We need the lower rear cover of a shielded jack. Closing it drives a wire cap home; shut, it shields and anchors the cable. Datum: centre of the jack's face; y rearward, z from the seam toward this cover's roof, mm.

- Pivot: 1.75 seats in the body, open to the front, x ±5.6 to 7.0, at y 15.3, z 9. Each takes 58 N.
- Body: collar 16.2 wide, its rear face at y 17.5 up to z 6, then bevelled to y 13.5 at z 8. Behind it the body is 14 wide and runs to y 19.3 at z 8, its hinge claws to y 19.1 at z 10.5. The wire block in it, 14 x 12.6, reaches y 22.8.
- Cap: flange 9.2 x 13.8, rear face at y 22.95 when shut.
- Cable: 5.5 to 9 diameter on the y axis, foil folded back, bound by a 2.5 wide tie; pull 50 N.
- Upper cover: meets at z 0. Its legs, inner faces at x ±6.75, carry hooks at y 35.1 to 35.9 with crests at x ±6.2, z 1.55, and holding faces at 30 degrees. A 0.5 x 3 screwdriver must part the covers.
- Bond spring: 8 wide, touches the roof at z 9.9, y 21.5.

Keep within 18 wide and y 45. Yearly need: 1,000,000.

The cover is lever, shield and cable anchor together, so it is a zinc die casting, nickel plated. Its hollows open toward the seam and the die needs no slides.

Cast pins of 1.6 mm fit the seats. A pin's load acts 0.8 mm from its root: 58 x 0.8 / 0.402 = 115 MPa, which zinc carries. A bulkhead 1 mm thick at y 23 pushes the cap.

Two nibs stand inside the sides, where the legs' hooks reach 0.4 under them. The sides must spring for that, so they are 0.8 thick at the seam and slots 1.7 wide free them from the roof. The slots lie outside a closed duct round the cable, which keeps the shield whole. A 0.6 step in the seam admits the screwdriver.

The saddle runs back to y 40 with a 4.5 inner radius. Four teeth 0.3 high grip the foil, a rim at the end keeps the tie on, and two keels brace it.

The part in CadQuery (millimetres):

```python
"""Lower half. Lies roof up, as the upper half does, and is turned over in the jack."""

from math import acos, atan2, cos, hypot, radians, sin, tan
import cadquery as cq

DRAFT = 0.5
SHUT = 3  # lean of the edges along which a mould's halves shut on each other
SLOPE, LEAN = tan(radians(DRAFT)), tan(radians(SHUT))
WALL, EDGE_R, CORNER_R, PLAY = 1.0, 0.2, 0.4, 0.1
WIDTH = 16.2
COLLAR_Y = 17.5
BEVEL_Z = 6
BODY_L = 19.3
PIVOT_Y, PIVOT_Z, CHEEK_R = 15.3, 9, 1.6
PIN_D = 1.6
PIN_X = 5.8
HALF_H, SIDE_T = 10.9, 0.8
ROOF_Y, BACK_Y, END_Y = 19.6, 31, 36
APRON_Z = 7.3  # shuts the gap behind the body
PRESS_Y, PRESS_T = 23, 1  # bulkhead that presses the cap
BACK_W, DUCT_T = 10.4, 0.8  # a closed duct shields the cable; the sides stand free of it and spring for the catch
CABLE_D = 9
GRIP_Y, GRIP_PITCH, GRIP_LENGTHS, GRIP_W, GRIP_H = 23, 2.3, (5, 6.5, 8), 0.6, 0.15
PRY_H = 0.3
SEAM_END = 33.7
SEAM_STEP = 0.8
GAP_Y, GAP_H, HEEL_Y, HEEL_Z = 29.8, 0.6, 34, 1.1  # the lower half's seam takes a 0.5 x 3 screwdriver, and its heel swings clear of the legs
LEG_Y = 34.7
LEG_L = 3.8
LEGS_W = 14  # between the legs, before the draft
FREE_Y, FREE_W = 24.3, 1.7  # slots in the lower half's roof, outside the duct
NIB_X, NIB_H, NIB_ROOT_H, NIB_T, NIB_END, NIB_LEAD = 6.6, 1.6, 3, 1, 36.8, 0.4  # nibs of the lower half
CATCH_D = 0.4
CATCH_ANGLE = 30
SADDLE_W, LENGTH, TEETH, TEETH_PITCH, TOOTH_H = 6.6, 40, 4, 2, 0.3  # cable saddle
KEEL_END, KEEL_BEVEL = 35.5, 1.2  # two keels brace it and take the finger
BOND_W = 8
FLANGE_H = 13.8
INNER_W = WIDTH - 2 * SIDE_T
CATCH_X = NIB_X - CATCH_D
CATCH_RISE = CATCH_D * tan(radians(CATCH_ANGLE))
BACK_FACE = cq.Plane(origin=(0, BACK_Y - PLAY, HALF_H), xDir=(1, 0, 0), normal=(0, 1, LEAN))  # of each half's back wall
BEHIND = cq.Workplane(BACK_FACE).rect(2 * LENGTH, 2 * LENGTH).extrude(LENGTH)  # all that lies behind it


def across(y):
    """A section plane that faces the front."""
    return cq.Workplane("XZ", origin=(0, y, 0))


def downward(z):
    """A level plane that faces down, x mirrored."""
    return cq.Workplane(cq.Plane(origin=(0, 0, z), xDir=(-1, 0, 0), normal=(0, 0, -1)))


def span(plane, u0, u1, v0, v1):
    """A rectangle from corner to corner, on the given workplane."""
    return plane.moveTo((u0 + u1) / 2, (v0 + v1) / 2).rect(abs(u1 - u0), abs(v1 - v0))


def wedge(x, width, level, angle):
    """The room between two side planes that close upward, width apart at the given level."""
    half, lean = width / 2, WIDTH * tan(radians(angle))
    return (
        across(0)
        .polyline([
            (x - half - lean, level - WIDTH), (x + half + lean, level - WIDTH),
            (x + half - lean, level + WIDTH), (x - half + lean, level + WIDTH),
        ])
        .close()
        .extrude(-LENGTH)
    )


def half_hollow():
    """The inside of a half, open toward the seam: the cap's room, the cable's duct, and a slit on each side of it."""
    half, press = INNER_W / 2, PRESS_Y + FLANGE_H * SLOPE  # the bulkhead is at PRESS_Y where it meets the cap's flange
    hollow = span(cq.Workplane("XY"), -half, half, PIVOT_Y - 2 * CHEEK_R, press)
    hollow = span(hollow, DUCT_T - BACK_W / 2, BACK_W / 2 - DUCT_T, press + PRESS_T, BACK_Y - WALL)
    for side in (-1, 1):
        hollow = span(hollow, side * BACK_W / 2, side * half, press + PRESS_T, BACK_Y + WALL)
    return (
        hollow.extrude(HALF_H - WALL, taper=2 * DRAFT)
        .edges()
        .filter(lambda e: e.Center().z > 1e-4 and PIVOT_Y < e.Center().y < BACK_Y - PLAY)
        .fillet(CORNER_R)
        .cut(BEHIND)
    )


def cheek_point(point, way):
    """Where the cheek's edge from a point meets its round nose."""
    y, z = point[0] - PIVOT_Y, point[1] - PIVOT_Z
    angle = atan2(z, y) + way * acos(CHEEK_R / hypot(y, z))
    return PIVOT_Y + CHEEK_R * cos(angle), PIVOT_Z + CHEEK_R * sin(angle)


def half_shell(rear):
    """What both halves share: cheeks with pins, roof with grips, bulkhead, duct. rear: the side's outline from seam to roof."""
    chin, brow = (COLLAR_Y + PLAY, BEVEL_Z + PLAY), (ROOF_Y, HALF_H)
    under, over = cheek_point(chin, -1), cheek_point(brow, 1)
    shell = (
        cq.Workplane("YZ", origin=(-WIDTH, 0, 0))
        .polyline([under, chin, (chin[0] + PLAY, 0), *rear, brow, over])
        .threePointArc((PIVOT_Y - CHEEK_R, PIVOT_Z), under)
        .close()
        .extrude(2 * WIDTH)
        .edges("|X")
        .filter(lambda e: e.Center().y > COLLAR_Y and abs(e.Center().y - ROOF_Y) > PLAY)
        .fillet(1.5 * EDGE_R)
        .intersect(wedge(0, WIDTH, 0, DRAFT))
        .faces("<X or >X")
        .edges()
        .fillet(EDGE_R)
        .cut(half_hollow())
    )

    # apron
    apron = span(downward(HALF_H - WALL), -INNER_W / 2, INNER_W / 2, ROOF_Y - PLAY / 2, ROOF_Y + WALL)
    shell = (
        shell.union(apron.extrude(HALF_H - WALL - APRON_Z, taper=2 * DRAFT))
        .edges(cq.selectors.NearestToPointSelector((0, ROOF_Y + WALL, HALF_H - WALL)))
        .fillet(CORNER_R - PLAY)
    )

    # open between the cheeks
    mouth = span(downward(HALF_H + WALL), -INNER_W / 2 + PLAY / 2, INNER_W / 2 - PLAY / 2,
                 PIVOT_Y - 2 * CHEEK_R, ROOF_Y + PLAY)
    shell = shell.cut(mouth.extrude(HALF_H + WALL - PIVOT_Z, taper=2 * DRAFT))

    # the sides run on behind the back wall, thicker by the seam
    for width, bottom in ((INNER_W + PLAY, NIB_H), (LEGS_W, -LEG_L)):
        room = span(downward(HALF_H + WALL), -width / 2, width / 2, BACK_Y - WALL, LENGTH)
        shell = shell.cut(room.extrude(HALF_H + WALL - bottom, taper=2 * DRAFT).intersect(BEHIND))

    shell = shell.cut(across(PRESS_Y - WALL).circle(CABLE_D / 2).extrude(-LENGTH))

    pins = (
        cq.Workplane("YZ", origin=(PIN_X, PIVOT_Y, PIVOT_Z))
        .circle(PIN_D / 2)
        .extrude(INNER_W / 2 - PIN_X)
        .mirror("YZ", union=True)
    )

    grips = cq.Workplane("XY", origin=(0, 0, HALF_H))
    for n, length in enumerate(GRIP_LENGTHS):
        grips = grips.moveTo(0, GRIP_Y + n * GRIP_PITCH).slot2D(length, GRIP_W)
    return shell.union(pins).union(grips.extrude(GRIP_H, taper=30))


rear = [(GAP_Y, 0), (GAP_Y + GAP_H, GAP_H), (HEEL_Y - GAP_H, GAP_H), (HEEL_Y, HEEL_Z), (SEAM_END, HALF_H - SEAM_STEP), (SEAM_END - SEAM_STEP, HALF_H)]
inner, outer, root = CABLE_D / 2, CABLE_D / 2 + WALL, BACK_Y - WALL / 2

section = [
    (inner, root), (outer, root),
    (outer, LENGTH - WALL), (outer + WALL / 2, LENGTH - WALL), (outer + WALL / 2, LENGTH),  # keeps the tie on
    (inner, LENGTH),
]
for n in range(TEETH):  # teeth that bite the folded-back foil
    y = LENGTH - WALL - n * TEETH_PITCH
    section += [(inner, y + 1.5 * TOOTH_H), (inner - TOOTH_H, y), (inner, y - 1.5 * TOOTH_H)]
saddle = (
    cq.Workplane("XY")
    .polyline(section)
    .close()
    .revolve(360, (0, 0, 0), (0, 1, 0))
    .intersect(cq.Workplane("XY").box(SADDLE_W, 2 * LENGTH, CABLE_D, centered=(True, True, False)))
)

keels = (
    cq.Workplane("YZ")
    .polyline([
        (root, inner - 3 * PLAY), (KEEL_END, inner - 3 * PLAY), (KEEL_END - PLAY, HALF_H - KEEL_BEVEL),
        (KEEL_END - KEEL_BEVEL, HALF_H), (root, HALF_H),
    ])
    .close()
    .extrude(WIDTH)
    .intersect(wedge(SADDLE_W / 2 - WALL / 2 - PLAY, WALL, inner, 2 * DRAFT))
    .edges()
    .filter(lambda e: e.Center().z > outer and e.Center().y > BACK_Y)
    .fillet(EDGE_R)
    .mirror("YZ", union=True)
)

nibs = (
    cq.Workplane("XY")  # bevelled at their ends
    .polyline([
        (INNER_W / 2, BACK_Y + WALL / 2), (INNER_W / 2, SEAM_END - PRY_H), (NIB_X, HEEL_Y), (NIB_X, END_Y),
        (CATCH_X - PLAY, NIB_END), (NIB_X - NIB_T, NIB_END), (NIB_X - NIB_T, SEAM_END - PRY_H),
    ])
    .close()
    .extrude(NIB_ROOT_H)
    .cut(
        cq.Workplane("YZ")  # a gusset ties each to its side
        .polyline([(SEAM_END - WALL, NIB_ROOT_H), (LEG_Y - PRY_H, NIB_H), (LENGTH, NIB_H), (LENGTH, NIB_ROOT_H)])
        .close()
        .extrude(WIDTH)
    )
    .cut(
        across(NIB_END)  # a chamfer finds the leg and clears the screwdriver's slot
        .polyline([(NIB_X - NIB_LEAD, 0), (NIB_X, GAP_H), (WIDTH / 2, GAP_H), (WIDTH / 2, 0)])
        .close()
        .extrude(NIB_END - BACK_Y)
    )
    .cut(
        across(NIB_END)  # the face that the hook holds
        .polyline([(CATCH_X, NIB_H), (NIB_X + CATCH_D, NIB_H - 2 * CATCH_RISE), (NIB_X + CATCH_D, NIB_H)])
        .close()
        .extrude(NIB_END - LEG_Y + PRY_H)
    )
    .mirror("YZ", union=True)
)

half = half_shell(rear).union(saddle).union(keels).union(nibs)

# slots free the sides as springs
free_x = (INNER_W - 2 * PLAY - FREE_W) / 2
half = half.cut(
    downward(HALF_H)
    .pushPoints([(-free_x, BACK_Y), (free_x, BACK_Y)])
    .slot2D(2 * (BACK_Y - FREE_Y), FREE_W, 90)
    .extrude(WALL + CORNER_R + PLAY)
)

# the bond spring takes the apron's place
bond = span(cq.Workplane("XY"), -BOND_W / 2 - 3 * PLAY, BOND_W / 2 + 3 * PLAY, BODY_L, ROOF_Y + 2 * WALL)
half = half.cut(bond.extrude(HALF_H - WALL))

result = half
```
